Inside the nose of a camera drone, a plate floats on four soft dampers. The camera's gimbal, 21 g, hangs from it through an opening in the floor, and the gimbal's control board sits on top. That plate is your part.

Datum: the yaw motor's axis, with y rearward and z 0 at the motor's mounting face (mm).

- Dampers at (±15, −8.5) and (±15, 10), with 4 mm necks grooved for a 1.2 panel.
- Yaw motor below: 14 across, hollow, with four M1.4 threads at (±3.2, ±3.2), 1.8 deep. Its flat lead comes out in front and rises to the board's front edge.
- Control board: 34 x 26, front edge at y −10, underside at z 4.0, holes at (±14, 1).
- The light board's back is at y −14.2; don't touch it.

A landing adds little more than 1 N. The motor gives up to 5 mN m. Yearly need: 50,000.

The loads are slight, but flexing here would show as shake in the picture. I use a flat plate of glass-filled nylon, PA6-GF30, injection moulded with its parting at the upper face.

The damper grooves set the thickness at 1.2 mm. The plate reaches 3.5 mm past the dampers at its corners. Between them the front edge is cut back to y −7, where the motor's lead comes up. A straight edge would stand in its way. The corners end at y −12, 2.2 mm short of the light board.

Four holes take the motor's screws from above. Shallow seats leave 1.0 mm of plate under their heads, so that short screws reach the threads. A 4.6 mm hole keeps the hollow motor open. Two posts, 3.1 mm across, carry the control board at z 4.0, with pilots for thread-forming screws.

CAD program (build123d, mm):

```python
"""Mount plate, in the drone's coordinates: the brief's datum lies at (0, -60, 54)."""

import math
from build123d import *

THIN = 1.0
PLATE = 1.2
DRAFT = 0.6
PIN_DRAFT = 0.8
SMALL_PILOT = 1.1
SMALL_HOLE = 1.6
SMALL_BOSS = 3.1
YAW_Y = -60
DECK_Z = 48.5
DECK_TOP = DECK_Z + PLATE
GIMBAL_BOARD_Z = 58
GIMBAL_BOARD_SCREW = (14, -59)
AXIS_MOTOR_BORE = 4
AXIS_HOLE = 3.2
AXIS_HOLES = [(u * AXIS_HOLE, v * AXIS_HOLE) for u in (1, -1) for v in (1, -1)]
GIMBAL_DAMPERS, DAMPER_GAP = [(15, -68.5), (15, -50)], 4.3
DAMPER_NECK = 4
MOUNT_Z = DECK_TOP + DAMPER_GAP


def pairs(*points):
    """Each (x, y) and its mirror image."""
    return [(side * x, y) for x, y in points for side in (1, -1)]


def outline(corners, whole=False):
    """A face through (x, y) or (x, y, radius); unless whole, the corners are the right half."""
    corners = list(corners) if whole else [*corners, *((-c[0], *c[1:]) for c in reversed(corners))]
    if sum(a[0] * b[1] - a[1] * b[0] for a, b in zip(corners, corners[1:] + corners[:1])) < 0:
        corners.reverse()
    face = Face(Wire.make_polygon([c[:2] for c in corners]))
    for corner in (c for c in corners if len(c) > 2):
        face = face.fillet_2d(corner[2], [min(face.vertices(), key=lambda v: math.dist((v.X, v.Y), corner[:2]))])
    return face


class Peg(BasePartObject):
    """A drafted boss or core pin from its root z0 to its tip z1, where it is d across."""

    def __init__(self, d, z0, z1, draft=DRAFT, mode=Mode.ADD):
        root = d / 2 + abs(z1 - z0) * math.tan(math.radians(draft))
        super().__init__(Solid.make_cone(root, d / 2, abs(z1 - z0), Plane((0, 0, z0), z_dir=(0, 0, z1 - z0))), mode=mode)


class Rod(BasePartObject):
    """A cylinder d across, from a to b along an axis."""

    def __init__(self, d, a, b, axis=Axis.Z, mode=Mode.ADD):
        super().__init__(Solid.make_cylinder(d / 2, abs(b - a), Plane(axis.direction * min(a, b), z_dir=axis.direction)), mode=mode)


def pilot(d, mouth, end):
    """A hole for a thread-forming screw, d across at half its depth, with its lead-in; here it runs through post and plate."""
    Peg(d - abs(end - mouth) * math.tan(math.radians(PIN_DRAFT)), mouth, end, PIN_DRAFT, Mode.SUBTRACT)
    Peg(d, mouth, mouth + math.copysign(0.25, end - mouth), 45, Mode.SUBTRACT)


(x, front), (_, rear) = GIMBAL_DAMPERS
with BuildPart() as plate:
    with BuildSketch(Plane.XY.offset(MOUNT_Z)):
        add(outline([(x - 7, front + 1.5, 2), (x - 5, front - 3.5, 2), (x + 3.5, front - 3.5, 3.2), (x + 3.5, rear + 3.5, 3.2), (x - 5, rear + 3.5, 2), (x - 7, rear - 2, 2)]))
        with Locations(*pairs(*GIMBAL_DAMPERS)):
            Circle(DAMPER_NECK / 2, mode=Mode.SUBTRACT)
        with Locations((0, YAW_Y)):
            Circle(AXIS_MOTOR_BORE / 2 + 0.3, mode=Mode.SUBTRACT)
            with GridLocations(2 * AXIS_HOLE, 2 * AXIS_HOLE, 2, 2):
                Circle(SMALL_HOLE / 2, mode=Mode.SUBTRACT)
    extrude(amount=PLATE)
    with Locations(*((x, YAW_Y + y) for x, y in AXIS_HOLES)):
        Rod(2.9, MOUNT_Z + THIN, MOUNT_Z + PLATE, mode=Mode.SUBTRACT)
    with Locations(*pairs(GIMBAL_BOARD_SCREW)):
        Peg(SMALL_BOSS, MOUNT_Z + 0.5, GIMBAL_BOARD_Z)
        pilot(SMALL_PILOT, GIMBAL_BOARD_Z, MOUNT_Z)

result = plate.part
```
